A drone's video processor and its 2.4 and 5.8 GHz radio disturb the satellite receiver above them. They need a screen on the main board, 1,000,000 a year.

The datum is the processor's centre on the board's top face; y is forward.
- Processor: 10 x 10 x 1.1 mm.
- Radio: 5 x 5 x 1.1 mm, at y -22. The storage chip between them is covered too.
- A metal heat sink lies 1.95 mm above the board. It should rest on the screen and close any opening in its top.
- Soft thermal pads, as large as each chip and 1 mm thick, must touch both chip and heat sink, squeezed to 0.85 mm. They can't stand soldering, so they go in afterwards.
- The heat sink's feet stand on the board from x 10 and -10 outward, one pair ahead of y 10.5, the other behind y -28.5.
- The screen is soldered to the board's ground on all four sides.

The pads decide the form: they must go in after soldering, and the heat sink has to reach them. So the top has two windows, 11 mm square over the processor and 6 mm over the radio, with 0.5 mm round each pad. The heat sink closes them.

I stamp the can from 0.2 mm nickel silver, which takes solder without plating. It is 18.8 mm wide and 36.5 mm long, from y -28 to 8.5, so it ends short of both pairs of feet. At 1.95 mm high it just meets the heat sink, and leaves the storage chip 1.75 mm under its top.

Four flanges are wiped straight down with a 0.2 mm inside radius. The corners are notched by 0.8 mm, so the flanges fold without drawing the metal. Each end flange has a 4 mm gap in its middle, where the strip carries the piece through the progressive die.

CAD program (OpenSCAD, mm):

```openscad
/*
Shield can. Four flanges, soldered round the processor, storage and radio; the heat spreader shuts its two windows.

The origin is the can's middle on the board's top face, 9.75 behind the processor's centre.
The y values in the constants are the drone's own, in which the processor's centre is at 3.
*/

$fn = 96;
eps = 0.01;

PROCESSOR_Y = 3;
PROCESSOR_SIZE = [10, 1.1];
RADIO_Y = -19;
RADIO_SIZE = 5;
CAN = [9.4, -25, 11.5];  // shield can: half width, rear, front
CAN_T = 0.2;
CAN_GAP = 4;
CAN_RELIEF = 0.8;
PAD_GAP = 0.85;
CAN_TOP = PROCESSOR_SIZE[1] + PAD_GAP;  // above the board
CAN_WINDOWS = [[PROCESSOR_Y, PROCESSOR_SIZE[0] + 1], [RADIO_Y, RADIO_SIZE + 1]];  // y and size: the pads go in by these after soldering
DIE_CORNER = 1;

half = CAN[0];
rear = CAN[1];
front = CAN[2];
length = front - rear;

// A rectangle from foot to top with its two upper corners rounded.
module arch(reach, foot, top, radius) {
    hull() {
        for (side = [-1, 1])
            translate([side * (reach - radius), top - radius])
                circle(radius);
        translate([-reach, foot])
            square([2 * reach, top - radius - foot]);
    }
}

// The bent sheet, reaching this far each way in x and drawn along y.
module hat(reach, width) {
    rotate([90, 0, 0])
        linear_extrude(width, center = true)
            difference() {
                arch(reach, 0, CAN_TOP, 2 * CAN_T);
                arch(reach - CAN_T, -eps, CAN_TOP - CAN_T, CAN_T);
            }
}

// A rounded square, drawn upwards.
module pad(size, height, radius) {
    linear_extrude(height)
        offset(r = radius)
            square(size - 2 * radius, center = true);
}

difference() {
    union() {
        hat(half, length - 2 * CAN_RELIEF);
        rotate([0, 0, 90])
            hat(length / 2, 2 * (half - CAN_RELIEF));
    }

    // Gaps in the end flanges, where the strip carried it
    for (end = [1, -1])
        translate([0, end * length / 2, 1])
            cube([CAN_GAP, 2 * CAN_RELIEF, 4], center = true);

    for (window = CAN_WINDOWS)
        translate([0, window[0] - (rear + front) / 2, 0])
            pad(window[1], 3, DIE_CORNER);
}
```
